Over the left drive wheel of a floor robot sits the carrier of the wheel's swing arm; coordinates are x left, y back, z up, in mm from the floor under the robot's centre. It stands on chassis bosses at (102.5, 13), (102.5, −22) and (114, −34.5), z 24.6, and (152.8, 22), z 32, below a deck rib at z 75.6, and holds the arm's 3 mm pivot pins at y 53.5, z 28, just outside x 108.6 and 147.3. It stops the arm at z 57 over (139, 6), with 14 N, 1.5° above its running place, and 26° below that place, where the arm's 28 mm motor sleeve lies at y 43.8, z 54.2; it also holds a 5.8 x 12.8 x 6.5 switch which that sleeve presses and a second deck rib, at x 100, shuts in, the motor's loom, and a spring hook pulling 8 N at (131, −28, 57), clear of a 68 x 17 tyre centred at (119, 9.5, 34), 60,000 a year.

So many fixed points round one wheel call for a single moulding, which holds them true to each other. I make it in ABS as a hood open below and behind, so the arm goes in from the back.

Walls and roof are 1.6 mm. The inboard cheek at the pivot is 2.8 mm, because it takes the wheel's side loads. The pins turn in 3.2 mm holes. The roof's inside is at 74 mm, about 5 mm over the raised tyre.

A hollow block hangs from the roof to z 57 as the upper stop. The lower stop costs nothing: the inboard wall simply ends at y 30, where the sleeve lands. Beside it are a pocket for the switch, open for plunger and terminals, and two prongs for the loom.

Two windows in the front wall leave a 2.4 mm bar for the spring's hook, and the larger lets the coils past the side wall. Slides core windows and pivot holes. Four ears take screws into the bosses.

CAD program (build123d, mm):

```python
"""Left wheel carrier."""

from collections import namedtuple
from functools import cache
from math import acos, atan2, cos, degrees, dist, radians, sin, tan
from build123d import *

def polar(r, angle, about=(0, 0)):
    return about[0] + r * cos(radians(angle)), about[1] + r * sin(radians(angle))


def bearing_to(a, b):
    return degrees(atan2(b[1] - a[1], b[0] - a[0]))


SIDES = LEFT, RIGHT = 1, -1
WALL, THIN = 2.8, 1.6  # housings, inner parts
DRAFT, RIB_DRAFT = 1.0, 0.6
Screw = namedtuple("Screw", "d head_d head_h pilot clearance boss")
ST29 = Screw(2.9, 5.5, 2.4, 2.3, 3.3, 6.2)
PLAY = 0.2
TOP_Z = 80
PINION_TEETH = 12
WHEEL_TEETH = 48
FINE = 0.5
COARSE = 0.8
FINE_CENTRES = FINE * (PINION_TEETH + WHEEL_TEETH) / 2
TYRE_D = 68
WHEEL_Y = 9.5
AXLE_Z = TYRE_D / 2
CASE_X = 128.5
WELL_X0, WELL_X1, WELL_X2 = 108.6, 133, 147.3
WELL_Y0 = -28.5
WELL_Y1 = -13
WELL_Y2 = 40.3
WHEEL_GEAR_TEETH, TRAIN_ANGLE = 42, 25
ARM_SECOND = polar(COARSE * (PINION_TEETH + WHEEL_GEAR_TEETH) / 2, TRAIN_ANGLE)
ARM_FIRST = polar(FINE_CENTRES, TRAIN_ANGLE, ARM_SECOND)
ARM_MOTOR = polar(FINE_CENTRES, TRAIN_ANGLE, ARM_FIRST)
SLEEVE_R = 14
ARM_PIVOT = (44, -6)
PIVOT_D = 3
ARM_SWING = 26
PIVOT_Y, PIVOT_Z = WHEEL_Y + ARM_PIVOT[0], AXLE_Z + ARM_PIVOT[1]
SPRING_X = 131.2
SPRING_ANCHOR = (WELL_Y0 + 0.95, 57)
CARRIER_Z, CARRIER_ROOF, CHEEK_Y, CHEEK_Z, UP_STOP_Z = 24.6, 74, 59, 35, 57
CARRIER_EARS, OUTER_EAR, OUTER_EAR_Z = [(102.5, 13), (102.5, -22), (114, -34.5)], (152.8, 22), 32
UP_STOP, UP_STOP_SIZE, LOOM_CLIP = (139.2, 5.5), (9, 13), (99, 2, 53)
MOTOR_DOWN = polar(dist(ARM_PIVOT, ARM_MOTOR), bearing_to(ARM_PIVOT, ARM_MOTOR) + ARM_SWING, (PIVOT_Y, PIVOT_Z))  # y and z with the wheel down
SWITCH_SIZE = (5.8, 12.8, 6.5)
SWITCH_PLUNGER = 4
SWITCH_PRESS = 1.4
SWITCH_GAP = SWITCH_PLUNGER - SWITCH_PRESS
SWITCH_PIN_PITCH = 5.08
LIFT_SWITCH = (103, MOTOR_DOWN[0] - SLEEVE_R + 0.25 - SWITCH_GAP, MOTOR_DOWN[1])  # the middle of its face; the motor's sleeve trips it 18.5 down
EAR_T = 2
Via = namedtuple("Via", "x y")  # a point that an arc passes between its two neighbours
Knee = namedtuple("Knee", "x y")  # a corner that a parabola blends from one neighbour to the other
CUT = Mode.SUBTRACT


def outline(*points, r=0):
    """A closed outline of lines and arcs, its corners rounded by r."""
    with BuildSketch() as sketch:
        with BuildLine():
            for k, point in enumerate(points):
                ahead = points[(k + 1) % len(points)]
                if isinstance(point, Via):
                    ThreePointArc(points[k - 1], tuple(point), ahead)
                elif isinstance(point, Knee):
                    Bezier(points[k - 1], tuple(point), ahead)
                elif not isinstance(ahead, (Via, Knee)):
                    Line(point, ahead)
        make_face()
        if r:
            fillet(sketch.vertices(), r)
    return sketch.sketch


def slab(x0, x1, y0, y1, r=0):
    return outline((x0, y0), (x1, y0), (x1, y1), (x0, y1), r=r)


def rectangle(size, at=(0, 0), r=0, grow=0):
    w, h = size[0] / 2 + grow, size[1] / 2 + grow
    return slab(at[0] - w, at[0] + w, at[1] - h, at[1] + h, r)


def discs(d, *points):
    with BuildSketch() as sketch:
        with Locations(*points or [(0, 0)]):
            Circle(d / 2)
    return sketch.sketch


def link(a, ra, b, rb):
    """Two circles and the tangents between them."""
    way, lean = bearing_to(a, b), degrees(acos((ra - rb) / dist(a, b)))
    return outline(polar(ra, way + lean, a), polar(rb, way + lean, b), Via(*polar(rb, way, b)),
                   polar(rb, way - lean, b), polar(ra, way - lean, a), Via(*polar(ra, way + 180, a)))


def prism(sketch, z0, z1, draft=DRAFT, mode=Mode.ADD, on=Plane.XY):
    """Extrudes the sketch from z0 to z1, narrowing on the way by the draft."""
    way = (0, 0, 1 if z1 > z0 else -1)
    solids = extrude(Pos(0, 0, z0) * sketch, abs(z1 - z0), dir=way, mode=Mode.PRIVATE).solids()
    if draft:
        solids = [s.draft([f for f in s.faces() if abs(f.normal_at().Z) < 1e-6], Plane((0, 0, z0), z_dir=way), draft) for s in solids]
    add([on.location * s for s in solids], mode=mode)


def holes(points, d, z0, z1, draft=0):
    """Cored holes, d across at their mouths z0."""
    prism(discs(d, *points), z0, z1, draft, CUT)


def lean(z0, z1, draft=DRAFT):
    return abs(z1 - z0) * tan(radians(draft))


def facing(axis, at):
    """A plane for side features: z along the axis, y up."""
    return Plane(at, x_dir=Vector(0, 0, 1).cross(Vector(axis)), z_dir=axis)


ALONG_X = facing((1, 0, 0), (0, 0, 0))  # sketches in (y, z)
ALONG_Y = facing((0, -1, 0), (0, 0, 0))  # sketches in (x, z), heights in -y


def carrier_outline(grow=0, rear=CHEEK_Y):
    step = WELL_Y1 - 3 - grow
    return outline((WELL_X0 - grow, rear), (WELL_X0 - grow, WELL_Y0 - grow), (WELL_X1 + grow, WELL_Y0 - grow), (WELL_X1 + grow, step), (WELL_X2 + grow, step), (WELL_X2 + grow, rear), r=1.5)


def lift_pocket(grow):
    """Round the lift switch, in (y, z)."""
    _, face, z = LIFT_SWITCH
    return rectangle(SWITCH_SIZE[:0:-1], (face - SWITCH_SIZE[2] / 2, z), grow=grow)


def spring_windows():
    """In (x, z), cored from the front: the spring's hook goes round the bar between the two, and its coils pass the side wall in the larger."""
    z = SPRING_ANCHOR[1]
    return slab(SPRING_X - 3, SPRING_X - 1.3, z - 1.2, z + 1.2) + slab(SPRING_X + 1.1, WELL_X1 + THIN + 0.6, z - 4, z + 6.5)


@cache
def make_left_wheel_carrier():
    """Hood over the wheel with the arm's pivot, both its stops, the spring's anchor and the lift switch's pocket"""
    top = CARRIER_ROOF + THIN
    (stop_y, stop_z), (switch_x, switch_y, switch_z), (clip_x, clip_y, clip_z) = MOTOR_DOWN, LIFT_SWITCH, LOOM_CLIP
    mouth_x, wall_x = switch_x - SWITCH_SIZE[0] / 2, WELL_X0 - 0.6
    stop_y -= SLEEVE_R - lean(0, CASE_X - WELL_X0, RIB_DRAFT)
    with BuildPart() as carrier:
        prism(carrier_outline(THIN), CARRIER_Z, top, RIB_DRAFT)
        for x, y in CARRIER_EARS:
            prism(link((x, y), 3.6, (x + 5, y) if x < WELL_X0 else (x, y + 5), 4.5), CARRIER_Z, CARRIER_Z + EAR_T, 0)
        prism(link(OUTER_EAR, 3.6, (WELL_X2 - 1, OUTER_EAR[1]), 6), OUTER_EAR_Z, OUTER_EAR_Z + EAR_T, 0)
        prism(slab(WELL_X0 - WALL, WELL_X0, CARRIER_EARS[0][1], CHEEK_Y), CARRIER_Z, CHEEK_Z + 6, RIB_DRAFT)  # the inboard cheek takes the side loads
        prism(carrier_outline(0, CHEEK_Y + 5), CARRIER_Z, CARRIER_ROOF, RIB_DRAFT, CUT)
        rear = lambda y: outline((y - lean(stop_z, TOP_Z), TOP_Z), (y + lean(stop_z, CHEEK_Z), CHEEK_Z), (CHEEK_Y - 4, CHEEK_Z), (CHEEK_Y + 2, CHEEK_Z - 6), (CHEEK_Y + 2, TOP_Z))
        prism(rear(WELL_Y2 + 3), WELL_X0 - 3, WELL_X2 + 3, 0, CUT, ALONG_X)
        prism(rear(stop_y), WELL_X0 - 3, WELL_X0 + 2, 0, CUT, ALONG_X)
        prism(rectangle(UP_STOP_SIZE, UP_STOP, 2.4), CARRIER_ROOF, UP_STOP_Z, RIB_DRAFT)
        prism(rectangle(UP_STOP_SIZE, UP_STOP, 0.8, -THIN), top, UP_STOP_Z + 2.4, RIB_DRAFT, CUT)
        prism(spring_windows(), 3 - WELL_Y0, -WELL_Y1, 0, CUT, ALONG_Y)
        # On the inboard wall: the switch's pocket, open for plunger and terminals, and a clip that relieves the motor's loom
        prism(lift_pocket(THIN), wall_x, mouth_x, RIB_DRAFT, on=ALONG_X)
        prism(lift_pocket(0.15), mouth_x, mouth_x + SWITCH_SIZE[0] + 0.05, RIB_DRAFT, CUT, ALONG_X)
        prism(rectangle((4, 2.8), (switch_y + 1, switch_z)) + rectangle((4, 2 * SWITCH_PIN_PITCH + 1.4), (switch_y - SWITCH_SIZE[2] - 1, switch_z)), mouth_x, switch_x + 1.5, RIB_DRAFT, CUT, ALONG_X)
        prism(Sketch() + [rectangle((4, 1.8), (clip_y, clip_z + end * 2.2)) for end in SIDES], wall_x, clip_x - 2.5, RIB_DRAFT, on=ALONG_X)
        prism(discs(PIVOT_D + PLAY, (PIVOT_Y, PIVOT_Z)), WELL_X0 - 3, WELL_X2 + 3, 0, CUT, ALONG_X)
        holes([*CARRIER_EARS, OUTER_EAR], ST29.clearance, CARRIER_Z, OUTER_EAR_Z + EAR_T)
    return carrier.part


result = make_left_wheel_carrier()
```
